Students clip light add-ons to the front of a brick-built printer at this part: strips with 4.9 mm holes 8 mm apart, pushed on from the front and held at the outer two of a row of three holes. Measured in mm from the middle of that row (x right, y back, z up), it hangs from a wall whose underside is at z = 13.4 and takes 4.8 mm studs at x = -12 and -4, y = -8. A gear turns in front of it about x = -8, reaching back to y = -12.2 and down to z = 8; behind, a toothed bar slides up and down through x = -4.5 to 1.0 and y = 0.1 to 3.9, and its teeth should be covered from the front. At the bottom of its travel the bar's foot is at z = -6.4, and from z = 4.3 up it is wider, as far as x = 11.7. A moving column begins at y = 4.1. One is wanted.

Add-ons come from the front, so two slit friction pins stand out there at x = ±8, 7.9 mm long, with a 4.9 mm hole between them. The body behind is 23.8 mm wide, 7.8 mm deep and 7.4 mm high. An upright pin hole passes through its right end. The bar's wide part comes down over this hole, so a pin goes in from below and must end under z = 4.3, or it stops the bar.

To cover the bar's teeth the body stands close to the bar, 8 mm behind the line of the wall's studs. A 6.7 mm neck therefore rises at x = -8, behind the gear, to a 3.2 mm plate, which reaches forward under the wall and carries the two studs. These are 4.5 mm across and glued, since a print is too coarse to grip.

The sliding bar passes through a notch in the back, 6.5 mm wide and 4.3 mm deep, with 0.5 mm to spare at its sides and front. The 3.5 mm left in front of it covers the teeth only over the body's own height. With the body alone, they would lie bare for 6.5 mm between body and plate, right of the neck, and for up to 2.7 mm under the body when the bar is down. A web 3 mm thick therefore runs from the plate down to z = -6.5, which is 0.1 mm below the bar's lowest point. It reaches from x = -8 to -2.5, past the roots of the teeth, and lies at y = -3.4 to -0.4, flush with the notch's front, so the bar keeps its 0.5 mm. The middle hole opens into the notch, so a pin pushed in there must stay shorter than 3.5 mm.

One piece with this many directions suits resin printing. It lies on its back, with the pins upright. The supports under the web are trimmed flush, since the bar passes close behind it.

The part in CadQuery (millimetres):

```python
"""Connector. Three units wide about its middle hole, with two pins that stand out toward -y. The front rack's tail runs in a notch in its back, which covers the teeth there."""

import cadquery as cq

PITCH = 8.0  # stud to stud
PLATE = 3.2  # one level; a brick is three
BRICK = 3 * PLATE
PLAY = 0.1  # on each side of an element
STUD_D, STUD_H = 4.8, 1.7
PRINT_PLAY = 0.3  # across a printed socket, stud or bore: more than the print strays, and filled by glue
UNIT = PITCH - 2 * PLAY  # width of a beam, bush or link
HOLE_D, HOLE_Z, RECESS_D, RECESS_H = 4.9, 5.8, 6.2, 0.8  # LEGO Technic pin hole
BOSS_D = 6.7
PIN_D, PIN_BORE, COLLAR_D, COLLAR_L = 4.95, 3.1, 6.0, 1.5
PIN_SLIT, SLIT_L, BARB_D, BARB_L, BARB_W = 1.0, 6.4, 5.5, 0.7, 2.4
HALF_UNIT = PITCH / 2 - 2 * PLAY  # what the short end of a three-quarter pin holds
RACK_ADDENDUM = 0.53
PINION_R = 4


def level(n):
    return n * PLATE


def hole(n):
    """Height of the holes in a beam that lies on level n."""
    return level(n) + HOLE_Z


Z_AXLE = (17 * PITCH, hole(100))
LIFT_TAIL = 9
BRIDGE_LEVEL = 97
PASSING = 0.5
CONNECTOR_AT, CONNECTOR_H, CONNECTOR_LEVEL = (18 * PITCH, hole(91)), 7.4, BRIDGE_LEVEL - 1
WEB_T, WEB_RIGHT, WEB_FOOT = 3, -2.5, -6.5  # its right edge lies past the teeth's roots, its foot below the rack's lowest point


def pin_hole(width=UNIT):
    """The room of a pin hole with its two recesses, along z about the origin."""
    room = cq.Workplane("XY").cylinder(width, HOLE_D / 2)
    for end in (width / 2, -width / 2):
        room = room.union(cq.Workplane("XY", origin=(0, 0, end)).cylinder(2 * RECESS_H, RECESS_D / 2))
    return room


def pin(root):
    """One end of a friction pin: half its collar and one unit above z = 0, a solid root below. The barbs on its slit end snap into a hole's recess."""
    high, r, bore = PITCH - PLAY, PIN_D / 2, PIN_BORE / 2
    barbs = (
        cq.Workplane("XZ")
        .polyline([(bore + 0.2, high), (r - 0.3, high), (BARB_D / 2, high - BARB_L + 0.15), (BARB_D / 2, high - BARB_L), (bore + 0.2, high - BARB_L)])
        .close()
        .revolve(360, (0, 0), (0, 1))
        .intersect(cq.Workplane("XY").box(COLLAR_D, BARB_W, 4 * PITCH))
    )
    return (
        cq.Workplane("XZ")
        .polyline([(0, -root), (COLLAR_D / 2, -root), (COLLAR_D / 2, COLLAR_L / 2), (r, COLLAR_L / 2),
                   (r, high - BARB_L), (r - 0.3, high), (bore, high), (bore, 0), (0, 0)])
        .close()
        .revolve(360, (0, 0), (0, 1))
        .union(barbs)
        .cut(cq.Workplane("XY", origin=(0, 0, high)).box(PIN_SLIT, COLLAR_D, 2 * SLIT_L))
    )


def patch(x, y, z):
    """A block between the two x, the two y and the two z."""
    return cq.Workplane("XY", origin=(x[0], y[0], z[0])).box(x[1] - x[0], y[1] - y[0], z[1] - z[0], centered=False)


def over(first, last):
    """From one line of the stud grid to another, less the play."""
    return first * PITCH + PLAY, last * PITCH - PLAY


(x, z), half = CONNECTOR_AT, UNIT / 2
seat = level(CONNECTOR_LEVEL) - z
notch = Z_AXLE[0] - x + PINION_R - RACK_ADDENDUM - PASSING, Z_AXLE[0] - x + LIFT_TAIL + PASSING
front = half - HALF_UNIT - PASSING

connector = cq.Workplane("XY").slot2D(2 * PITCH + UNIT, UNIT).extrude(CONNECTOR_H / 2, both=True)
peg = pin(half).rotate((0, 0, 0), (1, 0, 0), 90)
for side in (-1, 1):
    connector = connector.union(peg.translate((side * PITCH, -half, 0)))

# it hangs from the wall by a neck behind the gear, since on the column its pins would stop the lift
neck = cq.Workplane("XY").center(-PITCH, 0).circle(BOSS_D / 2).extrude(seat)
plate = patch(over(-2, 0), (-PITCH - half, BOSS_D / 2), (seat, seat + PLATE))
studs = (
    cq.Workplane("XY", origin=(0, 0, seat + PLATE))
    .pushPoints([(k * PITCH, -PITCH) for k in (-1.5, -0.5)])
    .circle((STUD_D - PRINT_PLAY) / 2)
    .extrude(STUD_H)
)
# a web, flush with the notch's front, covers the teeth above and below the body
web = patch((-PITCH, WEB_RIGHT), (front - WEB_T, front), (WEB_FOOT, seat))

result = (
    connector.union(neck)
    .union(plate)
    .union(studs)
    .union(web)
    .cut(patch(notch, (front, PITCH), (-2 * BRICK, 2 * BRICK)))
    .cut(pin_hole().rotate((0, 0, 0), (1, 0, 0), 90))
    .cut(pin_hole(CONNECTOR_H).translate((PITCH, 0, 0)))
)
```
